- Front half of the cover on a running robot's left thigh. It carries no load but its own, and knocks.
- Datum: hip centre; x out, y back, z up. The knee's axis lies along x at z = -338.
- It meets the rear half at y = -18. Screws of 2.9 x 9.5 mm come from behind through 2 mm floors at (x, z): (47, -120), (44, -175), (36.8, -238), (-46.2, -135), (-41, -195), (-36, -254).
- Above z = -104 a hip cover follows. The thigh yaws 40° each way under it about a vertical axis at y = -22.
- Inside, a drive stands still on that axis: 82 mm across from z = -103 to -143, 91 mm down to -157. Its screw heads reach just as far out, down to -161.
- The thigh's spar turns with the cover. Its flat outer face lies at x = 32 from z = -166 down to the knee, and reaches forward to y = -52.
- The knee drive is 96 mm across. Outboard of x = 32.6 the shin's boss, 100 mm across, turns about it.
- 30 a year.

At 30 a year, a free-form cover with six blind posts is a job for sintering: PA12 with a 2 mm wall, painted.

The top rim decides the shape. Since the thigh yaws under a fixed hip cover, the outline there is almost a circle round the yaw axis, 104 by 105 mm. The two edges are then at most 2.5 mm out of line through all 80 degrees, a little more than the wall, with a 0.6 mm seam.

Just below, the drive's 91 mm collar leaves little room. The skin passes it with about 1 mm on the inner side. The upper inner post sits above that collar, beside the slimmer part of the drive, and clears it by 0.7 mm. The lowest outer post passes the spar with only 0.3 mm, but those two don't move against each other.

All six screws come from behind, so the front shows none. Their posts are 9 mm across with 2.3 mm pilots, 8.5 mm deep, for the 7.5 mm of thread that gets past the floor.

At the knee the shell is cut to a 98 mm bore round the drive, opened to 105 mm where the shin's boss turns.

The part in CadQuery (millimetres):

```python
"""Left thigh front."""

import math
import cadquery as cq

THIGH = 338
WALL, SEAM = 2, 0.6  # a seam parts two pieces
THIGH_ROWS = [(53, -9, 9, -40, -20, 2.4), (49, -25, 25, -46, -10, 2.8), (38, -40, 40, -52, 4, 3), (20, -51, 51, -59, 18, 3), (0, -55, 55, -64, 27, 2.9),
              (-50, -53, 55, -71, 30, 2.5), (-104, -51, 53, -75, 30, (2.2, 2.2, 0.01)), (-150, -49, 51, -78, 28, (2.3, 2.5, 0.04)), (-200, -46, 47, -77, 22, (2.4, 3, 0.07)),
              (-235, -44, 43, -74, 11, (2.5, 3.8, 0.09)), (-265, -43, 40, -69, 3, (2.6, 4.5, 0.1)), (-310, -40, 38, -58, 2, (2.6, 4.5, 0.1)), (-345, -34, 36, -47, 2, (2.6, 4.5, 0.1))]
KNEE_R = 48
THIGH_SEAM_Z = -104
POST_D, PILOT_D = 9, 2.3  # screw bosses in the shells
THIGH_SPLIT = -18
THIGH_JOINTS = [(47, -120), (44, -175), (36.8, -238), (-46.2, -135), (-41, -195), (-36, -254)]
FAR = 600


def section(z, x0, x1, y0, y1, front, back, flute):
    """A closed curve at height z, with its own fullness in front and behind."""
    spots = []
    for k in range(24):
        c, s = math.cos(math.radians(15 * k + 52.5)), math.sin(math.radians(15 * k + 52.5))
        n = back if s > 0 else front
        r = (abs(c) ** n + abs(s) ** n) ** (-1 / n) * (1 - flute * {12: 0.6, 13: 1, 16: 1, 17: 0.6}.get(k, 0))
        spots.append(cq.Vector((x0 + x1) / 2 + (x1 - x0) / 2 * r * c, (y0 + y1) / 2 + (y1 - y0) / 2 * r * s, z))
    return cq.Wire.assembleEdges([cq.Edge.makeSpline(spots, periodic=True, parameters=list(range(25)))])


def even(rows, count=18):
    """Rows at even steps, on curves that pass through the given ones and never overshoot them."""
    steps = [math.hypot(b[0] - a[0], max(abs(v - u) for u, v in zip(a[1:5], b[1:5]))) for a, b in zip(rows, rows[1:])]
    rates = [[(v - u) / h for u, v in zip(a, b)] for a, b, h in zip(rows, rows[1:], steps)]
    slopes = [rates[0], *([2 * p * q / (p + q) if p * q > 0 else 0 for p, q in zip(a, b)] for a, b in zip(rates, rates[1:])), rates[-1]]
    for i in range(count):
        s, k = i * sum(steps) / (count - 1), 0
        while k < len(steps) - 1 and s > steps[k]:
            s, k = s - steps[k], k + 1
        t, h = s / steps[k], steps[k]
        yield [(1 + 2 * t) * (1 - t) ** 2 * a + t * (1 - t) ** 2 * h * p + t * t * (3 - 2 * t) * b + t * t * (t - 1) * h * q
               for a, b, p, q in zip(rows[k], rows[k + 1], slopes[k], slopes[k + 1])]


def body(rows, wall=0, shut=(False, False)):
    """A smooth solid through rows. With a wall, the room inside it, which runs out at an end that isn't shut."""
    rows = [[*r[:5], *(r[5] if isinstance(r[5], tuple) else (r[5], r[5], 0))] for r in rows]
    rows, way = list(even(rows)), math.copysign(1, rows[-1][0] - rows[0][0])
    if wall:
        near = [(rows[max(k - 1, 0)], rows[min(k + 1, len(rows) - 1)]) for k in range(len(rows))]
        rows = [[r[0], *(r[i] + (1 if i % 2 else -1) * wall * min(math.hypot(1, (b[i] - a[i]) / (b[0] - a[0])), 3) for i in range(1, 5)), *r[5:]]
                for r, (a, b) in zip(rows, near)]
        for closed, end, inner, s in zip(shut, (0, -1), (1, -2), (-way, way)):
            share = min(wall / abs(rows[inner][0] - rows[end][0]), 0.5) if closed else 0
            rows[end] = [u + (v - u) * share for u, v in zip(rows[end], rows[inner])]
            rows[end][0] += 0 if closed else 0.3 * s
    return cq.Workplane(obj=cq.Solid.makeLoft([section(*r) for r in rows]))


# the room inside the shell, in which screw posts are left standing
posts = cq.Workplane("XZ").pushPoints(THIGH_JOINTS).circle(POST_D / 2).extrude(FAR, both=True)
room = body(THIGH_ROWS, WALL, (True, False)).cut(posts)
shell = body(THIGH_ROWS).cut(room)

# the knee
knee = cq.Workplane("YZ", origin=(0, 0, -THIGH)).circle(KNEE_R + 1).extrude(FAR, both=True)
boss = cq.Workplane("YZ", origin=(23, 0, -THIGH)).circle(KNEE_R + 4.5).extrude(FAR)  # the shin's boss turns here
shell = shell.cut(knee).cut(boss)

# the quarter in front of the split and below the seam
quarter = (
    cq.Workplane("XY")
    .box(2 * FAR, FAR, FAR, centered=(True, False, False))
    .translate((0, THIGH_SPLIT - FAR, THIGH_SEAM_Z - SEAM / 2 - FAR))
)
pilots = cq.Workplane("XZ", origin=(0, THIGH_SPLIT, 0)).pushPoints(THIGH_JOINTS).circle(PILOT_D / 2).extrude(8.5)
front = shell.intersect(quarter).cut(pilots)

# without the offcuts of its openings
result = cq.Workplane(obj=max(front.solids().vals(), key=lambda solid: solid.Volume()))
```
